- Floor and stepped front of a welded SF6 tank for three 11 kV switches.
- Datum: foot of the cabinet's back, at mid-width; x forward, y sideways, z up (mm).
- Tank back at x 34.8, ends at y ±500, lid at z 1375.
- Cables need the space beyond x 360 below z 720; drives need that beyond x 680.
- Nine bushings, bodies 60: z 580, y 0 and ±105 from each switch's middle (y 0, ±340). Each carries one phase, up to 630 A.
- Three shaft bushes, 50.8: z 1190, y 0 and ±340.
- Three fuse holders, bodies 80, side lugs sweeping a 96 circle: y 260 and 420 at z 960, y 340 at z 820.
- Gauge port: y 240, z 1290. Bursting disc, bore 100: floor, x 195, y 0, z 450.
- Upright 7.9 ribs back the upper front at y ±160.
- Hot gas: 0.5 bar above outside. 120 a year.

Every seam of this tank must hold gas for years, so I make four of its walls from one plate. Three folds replace three welds, each 1 m long. The plate is 4.76 mm stainless 304, laser cut with all its holes and then folded. It welds well and is hardly magnetic. Ordinary steel round a single phase at 630 A would heat up.

The step leaves the cables their space below, and gives the switches 640 mm of depth above it.

The widest flat lies between a rib and the tank's end, 336 mm. As a strip held at both edges it bends with 0.05 x 336² / 12 = 470 N mm per mm at 0.5 bar, which is 125 MPa. That is well below the yield of 304.

The bushing holes are 62 mm, 1 mm clear all round. The fuse holes are 100 mm although the holders' bodies are slimmer, because the side lug has to pass as well. The bush holes are 50.9 mm, a close fit for brazing.

The model, in build123d:

```python
"""Gas tank front."""

from build123d import *

SKIN_T = 1.9
PLATE_T = 4.76
THICK_T = 7.94
HEAVY_BEND_R = 10  # inside radius in sheet over 6 mm; thinner sheet bends at one thickness
WAY_PITCH = 340
CONE_PITCH = 105
RMU_W = 1020
RMU_INSIDE = RMU_W - 2 * SKIN_T
GAS_X, GAS_Z = (30, 360, 680), (450, 720, 1375)  # tank: back, lower front, upper front; floor, step, top
GAS_T = PLATE_T
GAS_W = RMU_INSIDE - 2 * THICK_T
DISC_X = 195
DISC_D = 100
SHAFT_Z = 1190
BUSH_D = 50.8
CONE_Z = 580
FUSE_AT = [(-80, 70), (0, -70), (80, 70)]
FUSE_Z = 890
CANISTER_NECK = 98
GAUGE_AT = (-100, 1290)
X, Y, Z = Vector(1, 0, 0), Vector(0, 1, 0), Vector(0, 0, 1)
CUT = Mode.SUBTRACT
CENTRE = [(0, 0)]


def about(size, middle=0):
    """The two ends of a size that lies about a middle."""
    return middle - size / 2, middle + size / 2


def row(count, pitch, middle=0):
    return [middle + (k - (count - 1) / 2) * pitch for k in range(count)]


def grid(firsts, seconds):
    return [(a, b) for a in firsts for b in seconds]


def circles(d, spots=CENTRE):
    with BuildSketch() as sketch:
        with Locations(*spots):
            Circle(d / 2)
    return sketch.sketch


def beside(points, distance):
    """The line that runs at a distance to the left of the points."""
    line = [Vector(*point) for point in points]
    lefts = [Z.cross(b - a).normalized() for a, b in zip(line, line[1:])]
    moved = [p + (a + b) * (distance / (1 + a.dot(b))) for p, a, b in zip(line, lefts[:1] + lefts, lefts + lefts[-1:])]
    return [(p.X, p.Y) for p in moved]


def folded(points, t, inner=None):
    """Section of bent sheet: one face runs through the points, and the metal lies to their left."""
    inner, other = inner or (t if t < 6 else HEAVY_BEND_R), beside(points, t)
    with BuildSketch() as sketch:
        Polygon(*points, *other[::-1], align=None)
        for k in range(1, len(points) - 1):
            a, b, c = (Vector(*point) for point in points[k - 1:k + 2])
            inside, outside = (other[k], points[k]) if (b - a).cross(c - b).Z > 0 else (points[k], other[k])
            fillet(sketch.vertices().sort_by_distance((*inside, 0))[0], inner)
            fillet(sketch.vertices().sort_by_distance((*outside, 0))[0], inner + t)
    return sketch.sketch


def pad(axis, span, section, mode=Mode.ADD):
    """Extrudes a sketch along an axis, from one end of the span to the other."""
    plane, way = {"X": (Plane.YZ.offset(span[0]), X), "Y": (Plane.XZ.offset(-span[0]), Y), "Z": (Plane.XY.offset(span[0]), Z)}[axis]
    extrude(plane.location * section, amount=span[1] - span[0], dir=way, mode=mode)


def pocket(axis, span, section):
    pad(axis, span, section, CUT)


def holes(axis, span, d, spots=CENTRE):
    if spots:
        pocket(axis, span, circles(d, spots))


(back, low, high), (floor, step, top) = GAS_X, GAS_Z
with BuildPart() as part:
    pad("Y", about(GAS_W), folded([(back + GAS_T, floor), (low, floor), (low, step), (high, step), (high, top)], GAS_T))
    holes("X", (low - GAS_T, low), 62, [(y, CONE_Z) for way in row(3, WAY_PITCH) for y in row(3, CONE_PITCH, way)])
    holes("X", (high - GAS_T, high), BUSH_D + 0.1, grid(row(3, WAY_PITCH), [SHAFT_Z]))
    holes("X", (high - GAS_T, high), CANISTER_NECK + 2, [(WAY_PITCH + y, FUSE_Z + z) for y, z in FUSE_AT])
    holes("X", (high - GAS_T, high), 22, [(WAY_PITCH + GAUGE_AT[0], GAUGE_AT[1])])
    holes("Z", (floor, floor + GAS_T), DISC_D, [(DISC_X, 0)])

result = part.part
```
